- A removable panel hangs on pins and is held near its top by a slide latch. This part, fixed to the frame, is what the latch hooks behind.
- Datums: the panel's outer face, and the underside of the steel frame rail above the latch.
- The rail's near face is 12 mm behind the panel's outer face.
- Latch tongue: 15 mm wide, its bearing face 18 mm behind the panel's outer face. Shut, its tip is 2.5 mm below the rail. To open, it slides down 6.8 mm.
- The latch's stem runs back from the panel, with its top 9 mm below the rail when shut.
- Load: a hand tugging at the shut panel, taken as 100 N.
- Dry side of the machine, indoors.
- Two per machine, 300 a year.

The tongue needs an edge to hook behind when shut, and a free way past it when open. A flat tab does both: 30 mm wide, 8 mm high and 2 mm thick, laser cut from S235 and welded by its upper edge under the rail.

The height follows from the latch. Shut, the tongue overlaps the tab by 8 − 2.5 = 5.5 mm, and the stem passes 1 mm below it. Open, the tongue's tip is 9.3 mm below the rail, so it clears the tab by 1.3 mm.

From front to back the tab lies 15 to 17 mm behind the panel's outer face, which leaves 1 mm of play before the tongue's bearing face at 18 mm. With its rear face at 18 mm too, the tab would have no play: powder coat or a slightly misplaced weld is then enough for the tongue to catch on the tab's lower edge instead of sliding up behind it. In return, the shut panel can be pulled out by 1 mm at the latch.

At 30 mm, the tab is 7.5 mm wider than the tongue on each side, so the panel may hang a little to one side and still latch.

A tug of 100 N at the lower edge bends the tab at its weld: 100 × 8/(30 × 2²/6) = 40 MPa, well within S235. The blank is small enough to tumble. It is powder coated with the frame.

The part in FreeCAD (millimetres):

```python
"""Latch keeper. The origin lies on the panel's outer face, 22 mm below the rail's underside; y points up and z out of the panel."""

import FreeCAD as App
import Part
from FreeCAD import Vector

PLATE_T = 2
PANEL_DEPTH = 12
SEAM = (765, 768)  # gap between lower and upper panels
PAN_RAIL_Z = (748, SEAM[1])
LATCH_Z = 726
LATCH_HOLE = (15, 26)
LATCH_PLAY = 1  # between the tab and the tongue behind it, for powder coat and weld error


def about(middle, size):
    return middle - size / 2, middle + size / 2


def block(xs, ys, zs):
    size = [abs(b - a) for a, b in (xs, ys, zs)]
    return Part.makeBox(*size, Vector(min(xs), min(ys), min(zs)))


part = block(about(0, 30), (LATCH_HOLE[1] / 2 + 1, PAN_RAIL_Z[0] - LATCH_Z), (LATCH_PLAY - PANEL_DEPTH - 6, LATCH_PLAY + PLATE_T - PANEL_DEPTH - 6))

result = part
Part.show(result)
```
